This plate closes the underside of a bench sampler's drum and carries the whole unit, about 9 kg when loaded, on four rubber feet with M3 screws; 300 are made a year. From the drum's axis (x right, y back), the wall's inside is a half circle of 126 mm radius in front and runs straight back to y = 326, with a 206 mm gap between its rear returns, and six M4 posts that also earth the drum come down at (±80, -65), (±108, 120) and (±108, 300). On top stand a circuit board with holes at (±37.5, 64.5) and (±37.5, 155.5), a splash wall with screws at (±40, 177), and two liquid pumps with ears 40 mm apart in x, centred on (±70, 235); hoses behind the splash wall may leak, and the drives need air.

Since the plate hangs from six posts and stands on four feet, I put each foot within about 25 mm of a post: (±58, -70) and (±85, 290). The weight then hardly bends it, and 3 mm of 5052 is enough. That thickness also gives an M3 thread six turns, so feet, pumps and splash wall screw straight into the plate. The board sits on clinched standoffs in 4.2 mm holes.

The blank is laser-cut 0.5 mm smaller than the wall all round, so it drops in without forcing. Three rows of seven slots, each 46 × 4 mm, let air in. The two rear rows lie behind the splash wall, between and behind the pumps, and drain what leaks there. The plate is anodised against splashes, except where the posts seat; a coating there would break the earth path.

The model, in FreeCAD:

```python
"""Base plate."""

import math
import FreeCAD as App
import Part
from FreeCAD import Vector

CLEARANCE = {2: 2.4, 3: 3.4, 4: 4.5, 5: 5.5}
BEND_R = 3
clinch_hole = 4.2
drum_r = 128
drum_rear = 328
wall_t = 2
wall_return = 25
base_t = 3
pillar_xy = [(s * x, y) for x, y in ((80, -65), (108, 120), (108, 300)) for s in (-1, 1)]
drum_feet = [(s * x, y) for x, y in ((58, -70), (85, 290)) for s in (-1, 1)]
pump_xy, pump_ears = [(-70, 235), (70, 235)], 40  # drain and rinse pump
sampler_board_y = 110
splash_y = 166
splash_screws = [(-40, 11), (40, 11)]
tower_y = 180
front_t = 3
block_front = 27.5
lift_y = tower_y + front_t + block_front
drive_board = (84, 100)
board_edge = 4.5


def board_corners(board, x=0, y=0):
    w, h = board
    return [(x + i * (w / 2 - board_edge), y + j * (h / 2 - board_edge)) for i in (-1, 1) for j in (-1, 1)]


def u_shape(r, rear, corner):
    """The drum's plan: round in front, with straight sides."""
    side = rear - corner
    flat = r - corner
    mid = corner * math.sqrt(0.5)
    edges = [
        Part.Arc(Vector(-r, 0, 0), Vector(0, -r, 0), Vector(r, 0, 0)),
        Part.LineSegment(Vector(r, 0, 0), Vector(r, side, 0)),
        Part.Arc(Vector(r, side, 0), Vector(flat + mid, side + mid, 0), Vector(flat, rear, 0)),
        Part.LineSegment(Vector(flat, rear, 0), Vector(-flat, rear, 0)),
        Part.Arc(Vector(-flat, rear, 0), Vector(-flat - mid, side + mid, 0), Vector(-r, side, 0)),
        Part.LineSegment(Vector(-r, side, 0), Vector(-r, 0, 0)),
    ]
    return Part.Face(Part.Wire([e.toShape() for e in edges]))


def drum_inside(gap, height):
    """What fills the drum's wall, with a tongue between its returns."""
    plan = u_shape(drum_r - wall_t - gap, drum_rear - wall_t - gap, BEND_R)
    half = drum_r - wall_return - 0.5
    tongue = Part.makeBox(2 * half, 10, height, Vector(-half, drum_rear - 10 - gap, 0))
    return plan.extrude(Vector(0, 0, height)).fuse(tongue).removeSplitter()


def slot(x, y, length, width, height):
    """A slot along y, centred on (x, y)."""
    r = width / 2
    end = length / 2 - r
    edges = [
        Part.LineSegment(Vector(x + r, y - end, 0), Vector(x + r, y + end, 0)),
        Part.Arc(Vector(x + r, y + end, 0), Vector(x, y + end + r, 0), Vector(x - r, y + end, 0)),
        Part.LineSegment(Vector(x - r, y + end, 0), Vector(x - r, y - end, 0)),
        Part.Arc(Vector(x - r, y - end, 0), Vector(x, y - end - r, 0), Vector(x + r, y - end, 0)),
    ]
    return Part.Face(Part.Wire([e.toShape() for e in edges])).extrude(Vector(0, 0, height))


# diameter and places; all go through
base_holes = {
    "pillars": (CLEARANCE[4], pillar_xy),
    "feet": (3, drum_feet),
    "pumps": (3, [(x + s * pump_ears / 2, y) for x, y in pump_xy for s in (-1, 1)]),
    "splash wall": (3, [(x, splash_y + y) for x, y in splash_screws]),
    "standoffs": (clinch_hole, board_corners(drive_board, 0, sampler_board_y)),
}

plate = drum_inside(0.5, base_t)

# vents; the two rear rows also drain what the hoses leak
vents = [slot(x, y, 46, 4, base_t) for y in (25, lift_y + 5, 280) for x in range(-30, 31, 10)]
plate = plate.cut(vents)

holes = [Part.makeCylinder(d / 2, base_t, Vector(x, y, 0)) for d, places in base_holes.values() for x, y in places]
plate = plate.cut(holes)

result = plate
Part.show(result)
```
